A micro servo drives a toy pinion through the wall of a nylon gear housing, and this shaft joins the two. From the wall's outer face, the 5 mm bore runs 5 mm inward. The pinion starts 5.3 mm inside and is 5.8 mm long, with a hole for a 4.8 mm cross axle with 1.8 mm arms; another shaft ends 0.6 mm beyond it. Outside, the servo's 21-tooth spline, 4.8 mm across and 3 mm long, ends 2.8 mm from the wall, and its collar begins 5.8 mm out. A claw plate beside the wall swings to within 4 mm of the axis. The servo turns at up to 83 rpm and stalls at 0.08 N m. The shaft must not slip off the spline. 10 a year, run dry.

Three sections in line make this a lathe job. Acetal runs dry in nylon and is soft enough to broach for the spline.

The journal is 4.8 mm across and 5.6 mm long. Outside the wall the shaft grows to 6.9 mm, which clears the swinging plate and leaves 1 mm of wall round the spline. The shoulder stands 0.3 mm off the housing, and the other end stops 0.3 mm short of the servo's collar. Trapped between them, the shaft keeps its hold on the spline.

The socket is 3.6 mm deep, so the spline never bottoms, and 2.7 mm of it engages. It is 0.1 mm larger than the spline, which lets the shaft rock slightly if the servo sits out of line.

At the inner end a milled cross, 5.8 mm long, ends flush with the pinion. Its point is chamfered 0.6 mm to start the press fit.

The part in CadQuery (millimetres):

```python
"""Input shaft. z = 0 is where the journal meets the cross, 5.3 mm inside the wall's outer face; z points inward, to the pinion."""

from math import cos, radians, sin
import cadquery as cq

PLAY = 0.3  # end play of what turns
LEAD_IN = 0.3
AXLE_D, AXLE_ARM, AXLE_FILLET = 4.8, 1.8, 0.6
SERVO_UP, SERVO_DOWN = 6.8, 15.9  # case above and below the ear's underside
COLLAR_H = 4
SPLINE_D = 4.8
SPLINE_TEETH = 21
SPLINE_ROOT = 4.35
DRIVE_Y, CLAW_SERVO_Y = 23.6, 29.3  # undersides of the ears of a neighbouring servo and of this shaft's servo, from the machine's middle plane
STUB_L, STUB_POINT = 5.8, 0.6  # cross end, for the pinion
JOURNAL_D, SOCKET_D = 4.8, 6.9  # input shaft; its shoulder keeps it on the spline
SPLINE_SEAT, SPLINE_PLAY = 3.6, 0.1  # for the servo's 21-tooth spline, on which the shaft may rock 2 degrees
WALL_OUT = 12.7
GEAR_Y = DRIVE_Y - SERVO_DOWN - PLAY  # outer end of the pinion's hub, which reaches into the wall


def polar(length, angle):
    return length * cos(radians(angle)), length * sin(radians(angle))


def cross():
    """The toy cross axle, as long as the stub."""
    return (
        cq.Workplane("XY")
        .rect(AXLE_D + 1, AXLE_ARM)
        .extrude(STUB_L)
        .union(cq.Workplane("XY").rect(AXLE_ARM, AXLE_D + 1).extrude(STUB_L))
        .edges("|Z")
        .edges(cq.selectors.BoxSelector((-AXLE_ARM, -AXLE_ARM, 0), (AXLE_ARM, AXLE_ARM, STUB_L)))
        .fillet(AXLE_FILLET)
    )


def spline_section(more=0.0):
    """Corners of the servo's 21-tooth spline, larger by more."""
    step = 360 / SPLINE_TEETH
    flanks = ((SPLINE_ROOT, -0.4), (SPLINE_D, -0.1), (SPLINE_D, 0.1), (SPLINE_ROOT, 0.4))
    return [polar((d + more) / 2, step * (k + share)) for k in range(SPLINE_TEETH) for d, share in flanks]


JOURNAL_L = WALL_OUT + PLAY - GEAR_Y
INPUT_L = CLAW_SERVO_Y - SERVO_UP - COLLAR_H - PLAY - GEAR_Y  # journal and socket


def cross_stub():
    return (
        cq.Workplane("XY")
        .circle(AXLE_D / 2)
        .extrude(STUB_L)
        .faces(">Z")
        .edges()
        .chamfer(STUB_POINT)
        .intersect(cross())
    )


socket_end = cq.Workplane("XY", origin=(0, 0, -INPUT_L))

shaft = (
    socket_end.circle(SOCKET_D / 2)
    .extrude(INPUT_L - JOURNAL_L)
    .edges("%CIRCLE")
    .chamfer(LEAD_IN)
    .union(cq.Workplane("XY").circle(JOURNAL_D / 2).extrude(-JOURNAL_L))
    .union(cross_stub())
    .cut(
        cq.Workplane("XY", origin=(0, 0, -INPUT_L))
        .polyline(spline_section(SPLINE_PLAY))
        .close()
        .extrude(SPLINE_SEAT)
    )
)

result = shaft
```
